For a small zinc lid we want a fold-down pull that a fingertip can raise. The lid weighs about 0.2 kg, so load is no issue; feel and looks are.

Datum: the turning axis, at mid-width. The lid has a bridge 28 mm wide, with a groove in each side that reaches in to 11.6 mm from the middle. The grooves are 2.8 mm wide and closed above. The pull hangs in them, has to go in without tools or loose parts, and must not fall out.

The recess around it is 51 mm wide and extends 16.6 mm in front of the axis and 1.9 mm behind it. Two ribs, 12.7 mm in front of the axis, carry the pull when it lies down.

Indoor use, touched daily. One a lid, 3,000 a year.

One piece of wire does it all: bar, arms and pivots. Four bends in one plane need no tooling beyond a bender, and tumbling gives the finish.

The wire is 2.5 mm, for 0.3 mm of play in the grooves. Its ends point inward and stop 12 mm from the middle, so each sits 2 mm inside the bridge's side. To fit it, one end is pushed to the bottom of its groove, and the other then springs out by 1.6 mm to pass the bridge. That is why the wire is 301 spring steel: it has to close again.

The arms are 44 mm apart on centre, 46.5 mm outside, which leaves about 2 mm to the recess on each side. The bar is 13 mm from the axis, so it rests on the ribs and clears the front wall by over 2 mm. All bends have a 5 mm radius, and 5 mm of straight wire is left at each end to turn in the groove.

The model, in build123d:

```python
"""Pull."""

from build123d import *

PULL_WIRE, PULL_W, PULL_REACH, PULL_BEND, PULL_TIP = 2.5, 44, 13, 5, 5
PULL_END = PULL_W / 2 - PULL_BEND - PULL_TIP

with BuildPart() as pull:
    with BuildLine() as path:
        FilletPolyline((-PULL_END, 0), (-PULL_W / 2, 0), (-PULL_W / 2, -PULL_REACH), (PULL_W / 2, -PULL_REACH), (PULL_W / 2, 0), (PULL_END, 0), radius=PULL_BEND)
    with BuildSketch(Plane.YZ.offset(-PULL_END)):
        Circle(PULL_WIRE / 2)
    sweep(path=path.line)

result = pull.part
```
